This is the front right corner upright of a bottle packer's welded frame; 40 a year. Heights are from its lower end, offsets from its centreline.

- It stands between a 25 mm foot plate and a 6 mm cap, 2,409 mm apart.
- 180 mm square beams meet its rear and inner faces, centred at 215 and 2,325 mm.
- An 8 mm side wall is welded to its rear face, flush with the inner face, from 1,075 to 2,235 mm.
- The front face takes door hinges with M6 screws 62 mm inboard, in pairs 36 mm apart centred at 528, 1,263 and 1,998 mm. The door weighs about 30 kg.
- The outer face takes a sheet cover with M6 screws 75 mm to the rear, at 365, 965, 1,565 and 2,165 mm.
- Two 8 mm air tubes enter at the rear face and leave at the inner face, at 1,395 and 1,435 mm. Their grommets need 25 mm holes.
- Worst load: 8 kN down, when two diagonal feet carry the machine.
- The hall is damp.

The beams set the outside at 180 mm square, so their faces run flush with the post and their ends are sawn square. Along the flush edges a beam's wall meets the post's 6 mm corner radius, so the weld there has to fill a groove that opens to 6 mm. S235 tube, sawn and drilled, needs no tooling.

A 3 mm wall is enough. At the tube holes about 1,950 mm² of section remains, so 8 kN gives 4 MPa. The wall is too thin for M6 threads, so the ten screw positions are 9 mm holes for rivet nuts.

The hollow post also serves as the duct. Two 25 mm holes in the rear face and two in the inner face let the air tubes turn the corner inside it. They are 40 mm apart, which leaves 15 mm of metal between them. A third hole at 2,165 mm in the rear face would serve no tube or cable in this post, so that face has only the two.

The ends are sawn square for the foot plate and cap. Paint goes on after welding.

The part in CadQuery (millimetres):

```python
"""Front right post."""

import cadquery as cq

SIDES = (-1, 1)
RIVET_NUT = 9
WIDTH, HEIGHT = 2260, 2500
TUBE = 180
FRAME_TUBE = (TUBE, TUBE, 3, 6)  # width, height, wall, corner radius
INNER = WIDTH / 2 - TUBE
POST_X = INNER + TUBE / 2
FOOT_Z = 60
FOOT_T = 25
CAP_T = 6
POST_L = HEIGHT - CAP_T - FOOT_Z - FOOT_T
POST_DUCT = 25
POST_DUCTS_Z = (1480, 1520)
LAP = 30  # covers overlap the frame
DOOR_Z = 1348
HINGE_X = 958
HINGE_HOLES = (20, 18)
HINGES_Z = (-735, 0, 735)


def tube(section, length):
    w, h, wall, radius = section
    outer = cq.Workplane("XY").rect(w, h).extrude(length).edges("|Z").fillet(radius)
    inner = cq.Workplane("XY").rect(w - 2 * wall, h - 2 * wall).extrude(length)
    if radius > wall:
        inner = inner.edges("|Z").fillet(radius - wall)
    return outer.cut(inner)


def cover_screws():
    """Round the rim of a side cover, as (y, z)."""
    return [(TUBE - LAP / 2, z) for z in (450, 1050, 1650, 2250)]


base = FOOT_Z + FOOT_T
wall = FRAME_TUBE[2]

# Where hinges and covers are screwed to a post.
hinge_nuts = [
    (HINGE_X + HINGE_HOLES[0] - POST_X, DOOR_Z + z + s * HINGE_HOLES[1] - base)
    for z in HINGES_Z
    for s in SIDES
]
cover_nuts = [(y - TUBE / 2, z - base) for y, z in cover_screws()]
ducts = [(0, z - base) for z in POST_DUCTS_Z]

front = cq.Workplane("XZ", origin=(0, -TUBE / 2, 0))
back = cq.Workplane("XZ", origin=(0, TUBE / 2, 0))
right = cq.Workplane("YZ", origin=(TUBE / 2, 0, 0))
left = cq.Workplane("YZ", origin=(-TUBE / 2, 0, 0))

result = (
    tube(FRAME_TUBE, POST_L)
    .cut(front.pushPoints(hinge_nuts).circle(RIVET_NUT / 2).extrude(-wall))
    .cut(right.pushPoints(cover_nuts).circle(RIVET_NUT / 2).extrude(-wall))
    .cut(back.pushPoints(ducts).circle(POST_DUCT / 2).extrude(wall))
    .cut(left.pushPoints(ducts).circle(POST_DUCT / 2).extrude(wall))
)
```
